- Clamps a fixed wheel axle up into the slot of an aluminium carrier, 40 mm wide.
- Datum: the axle's lower flat, 8.2 mm wide, running across the carrier's width.
- Beside the slot the carrier's faces lie 0.3 mm above the datum. They have four M6 threads, 14 mm deep, 10 mm either way across the carrier and 17 mm either way along it.
- Room: a recess 54 mm long, open for 26 mm downward. A brake lies flat on the carrier's outer face, so nothing may stand out there.
- Axle loads: 20 N m of motor torque about its axis, and 1,200 N upward at the wheel, 52 mm outside the carrier.
- Splashes from the floor; 2,000 a year.

Two loads try to work the axle loose. The torque tips it over one edge of its 8.2 mm flat; the clamping force acts in the middle of the flat, 4.1 mm from that edge, so it must be 20,000 / 4.1 = 4.9 kN. The wheel's push tips the axle over the carrier's outer edge; the clamping force acts in the middle of the carrier's width, 20 mm from that edge, so it must be 1,200 x 52 / 20 = 3.1 kN. I clamp with 12 kN, 3 kN a screw, which is 1.5 times their sum.

That force bends the plate between its two rows of screws. At 8 mm thick the stress is 6,000 x 15 / 405 = 222 MPa, safe in S355; at 6 mm it would be 395 MPa and yield. The plate bends only 0.03 mm, so it never closes the 0.3 mm gap, and all the clamping force reaches the axle.

The outline, 38 x 52 mm, stays 1 mm inside the carrier's width and the recess on every side. Four 6.6 mm holes pass the screws. A flat plate needs only laser cutting and zinc plating.

CAD program (build123d, mm):

```python
"""Axle cap. x runs across the carrier; z = 0 is the underside, and the top, z = 8, bears on the axle's lower flat."""

from build123d import *

SIDES = (-1, 1)
QUARTERS = [(sx, sy) for sy in SIDES for sx in SIDES]
CLEAR = {3: 3.4, 4: 4.5, 5: 5.5, 6: 6.6, 8: 9}  # clearance holes of metric screws
ROCKER_W = 40
CLAMP_L = 52
CLAMP_T = 8
CLAMP_SCREW = (10, 17)
CLAMP_SCREWS = [(sx * CLAMP_SCREW[0], sy * CLAMP_SCREW[1]) for sx, sy in QUARTERS]

with BuildPart() as cap:
    with BuildSketch():
        RectangleRounded(ROCKER_W - 2, CLAMP_L, 4)
        with Locations(*CLAMP_SCREWS):
            Circle(CLEAR[6] / 2, mode=Mode.SUBTRACT)
    extrude(amount=CLAMP_T)

result = cap.part
```
